Inside a robot's elbow, this part holds a 1.5 kg servo motor that turns the forearm through a toothed belt, and lets the belt be tensioned by 3 mm. The forearm's axis is the datum, u sideways and v up: M5 pillars stand at (38.5, 8.7), (-32.4, -22.5) and (-28.3, 27.5) mm, and the motor at (24, -63.2) has a 60 mm square flange, a 50 mm pilot and four M5 screws on a 70 mm circle. A 16.5 mm bundle of leads runs along the axis and must stay in place when the part comes out; a jack screw comes down at u = -28.3 with its tip at v = 36.5. The belt pulls 64 N at rated torque. 300 a year.

The leads stay in place, so a closed plate round the axis is impossible. I leave it open at the top: the outline dips between the two upper pillars to an arc of 13 mm radius round the axis. That keeps nearly 5 mm from the bundle in the middle of the plate's travel and just over 3 mm at its slack end, and the plate comes away past it.

The three pillar holes are slots, 5.5 mm wide with 3 mm of travel, all pointing from the axis to the motor. The plate therefore slides along the belt's pull and the motor stays square. The jack screw presses on the rounded ear of the upper left pillar, 9 mm above its centre, and pushes the plate down.

Laser-cut S235, 5 mm thick, suits this flat outline. It gives the M5 motor screws six turns of thread, so no nuts are needed in the cramped housing. The 50.3 mm window centres the motor's pilot.

The model, in CadQuery:

```python
"""J4 motor plate."""

import math
import cadquery as cq

CLEAR = {3: 3.4, 4: 4.5, 5: 5.5, 6: 6.6, 8: 9, 10: 11, 12: 13.5, 14: 15.5}


def ring(d, count, first=0):
    return on_circle(d, [first + 360 * k / count for k in range(count)])


def on_circle(d, angles):
    return [(d / 2 * math.cos(math.radians(a)), d / 2 * math.sin(math.radians(a))) for a in angles]


def tangents(circles):
    """The straight runs (start, end) of a band laid round the circles."""
    runs = []
    for (x0, y0, r0), (x1, y1, r1) in zip(circles, circles[1:] + circles[:1]):
        way = math.atan2(y1 - y0, x1 - x0) - math.asin((r1 - r0) / math.hypot(x1 - x0, y1 - y0))
        dx, dy = math.sin(way), -math.cos(way)
        runs.append(((x0 + dx * r0, y0 + dy * r0), (x1 + dx * r1, y1 + dy * r1)))
    return runs


def outline(circles):
    """The closed wire of that band."""
    runs = tangents(circles)
    band = cq.Workplane("XY").moveTo(*runs[0][0])
    for (_, end), (following, _) in zip(runs, runs[1:] + runs[:1]):
        band = band.lineTo(*end).tangentArcPoint(following, relative=False)
    return band.close()


J4_MOTOR = {"pilot": 50, "circle": 70, "screw": 5}
J4_BELT_CENTRES = 67.6
J4_MOTOR_SIDE = 24
MOTOR_PLATE_T = 5
J4_PILLAR_CIRCLE = 79
J4_EAR_R = 9
J4_MOTOR_AT = (J4_MOTOR_SIDE, -math.sqrt(J4_BELT_CENTRES ** 2 - J4_MOTOR_SIDE ** 2))
J4_PULL = math.degrees(math.atan2(J4_MOTOR_AT[1], J4_MOTOR_AT[0]))
J4_PILLAR_SPOTS = on_circle(J4_PILLAR_CIRCLE, [J4_PULL + 82, J4_PULL - 76, J4_PULL + 205])


def shifted(spots, dx, dy):
    return [(x + dx, y + dy, *r) for x, y, *r in spots]


rim = [
    (*J4_PILLAR_SPOTS[1], 8),
    *shifted([(-24, -24, 6), (24, -24, 6), (24, 24, 6)], *J4_MOTOR_AT),
    (*J4_PILLAR_SPOTS[0], J4_EAR_R),
    (0, 0, -13),
    (*J4_PILLAR_SPOTS[2], J4_EAR_R),
]

result = (
    outline(rim)
    .extrude(MOTOR_PLATE_T)
    .faces(">Z")
    .workplane(origin=(0, 0, 0))
    # motor pilot
    .pushPoints([J4_MOTOR_AT])
    .hole(J4_MOTOR["pilot"] + 2 * 0.15)
    # pillar slots, along the pull of the belt
    .pushPoints(J4_PILLAR_SPOTS)
    .slot2D(3 + CLEAR[5], CLEAR[5], J4_PULL)
    .cutThruAll()
    # motor screws
    .pushPoints(shifted(ring(J4_MOTOR["circle"], 4, 45), *J4_MOTOR_AT))
    .hole(J4_MOTOR["screw"])
)
```
